This part holds the inner ring of a joint's crossed roller bearing on its fixed hub. Take the bearing's upper face and the joint's axis as datum.

- Bearing inner ring: bore 100 mm, outside diameter 108.3, 8 thick. The outer ring turns.
- Hub: fills the bore up to 2.6 mm below the datum. It is open inside to 86 diameter and has twelve M3 threads on a 93.6 circle.
- A gear ring of 85 diameter turns inside, from 1 mm below the datum to 6 above.
- A turning housing leaves 4 mm of height above the datum, out to 111 diameter.

The joint passes a tilting moment of 100 N·m through the bearing. The space is greased and sealed. We need 400 a year.

The ring must press on the bearing and nothing else, in 4 mm of height. A flat ring that thin would bend between its screws, so I use the depth above the hub too. A 3.5 mm lip of 105 diameter bears on the inner ring, and a 2.5 mm spigot goes down into the bore. Together they form an L section 6 mm deep.

The spigot stops 0.1 mm short of the hub, so the lip seats on the bearing first. But the screws pull 3.2 mm inside the bearing's bore and tip the ring: before full torque the spigot's inner edge comes down on the hub, and the ring no longer presses on the bearing alone. At 1.2 N·m a screw pulls about 1.2 / (0.2 x 0.003) = 2000 N. It stands 3.8 mm from the spigot's inner edge and nearly as far from the lip's seat, so about half, 1000 N a screw, still holds the bearing. That is well over the load worked out below. The lip stays inside the 108.3 edge and leaves 0.5 mm below the turning housing.

The worst screw sees 4 x 100 / (12 x 0.0936) = 356 N. Screw heads are sunk 3 mm, flush with the lip. The 86 bore clears the gear ring by 0.5 mm all round, but leaves only 0.8 mm beside each head's recess, so I choose 7075. Spigot and lip are milled in one set-up, which keeps them square and concentric.

The model, in build123d:

```python
"""Inner clamp ring. Its lip bears on the bearing's inner ring, and its spigot goes into the bore."""

import math
from build123d import *

ROLLER_ID = 100
HUB_BORE = 86
INNER_PCD = 93.6
CLAMP_SCREWS = 12
INNER_LIP = 3.5
INNER_SPIGOT = 2.5
INNER_SUNK = 3
CLEAR = {3: 3.4, 4: 4.5, 5: 5.5, 6: 6.6, 8: 9}
CUT, LOW, HIGH = Mode.SUBTRACT, (Align.CENTER, Align.CENTER, Align.MIN), (Align.CENTER, Align.CENTER, Align.MAX)


def sin(degrees):
    return math.sin(math.radians(degrees))


def cos(degrees):
    return math.cos(math.radians(degrees))


def polar(r, angle):
    return r * cos(angle), r * sin(angle)


def circle_of(pcd, count, start=0):
    return [polar(pcd / 2, start + k * 360 / count) for k in range(count)]


def on_top(points, z):
    return [Pos(x, y, z) for x, y in points]


def drilled(places, d, depth):
    with Locations(*places):
        Cylinder(d / 2, depth, align=HIGH, mode=CUT)


def counterbored(places, d, depth, head, sunk):
    drilled(places, CLEAR[d], depth)
    drilled(places, head, sunk)


def disc(d, z0, z1, at=(0, 0), mode=Mode.ADD):
    with Locations((*at, min(z0, z1))):
        Cylinder(d / 2, abs(z1 - z0), align=LOW, mode=mode)


def circles(part, d, z):
    return [e for e in part.edges().filter_by(GeomType.CIRCLE) if abs(e.radius - d / 2) < 1e-4 and abs(e.arc_center.Z - z) < 1e-4]


with BuildPart() as ring:
    disc(ROLLER_ID + 5, 0, INNER_LIP)
    disc(ROLLER_ID - 0.04, -INNER_SPIGOT, 0)
    disc(HUB_BORE, -INNER_SPIGOT, INNER_LIP, mode=CUT)
    chamfer(circles(ring, ROLLER_ID - 0.04, -INNER_SPIGOT), 0.4)
    counterbored(on_top(circle_of(INNER_PCD, CLAMP_SCREWS), INNER_LIP), 3, INNER_LIP + INNER_SPIGOT, 6, INNER_SUNK)

result = ring.part
```
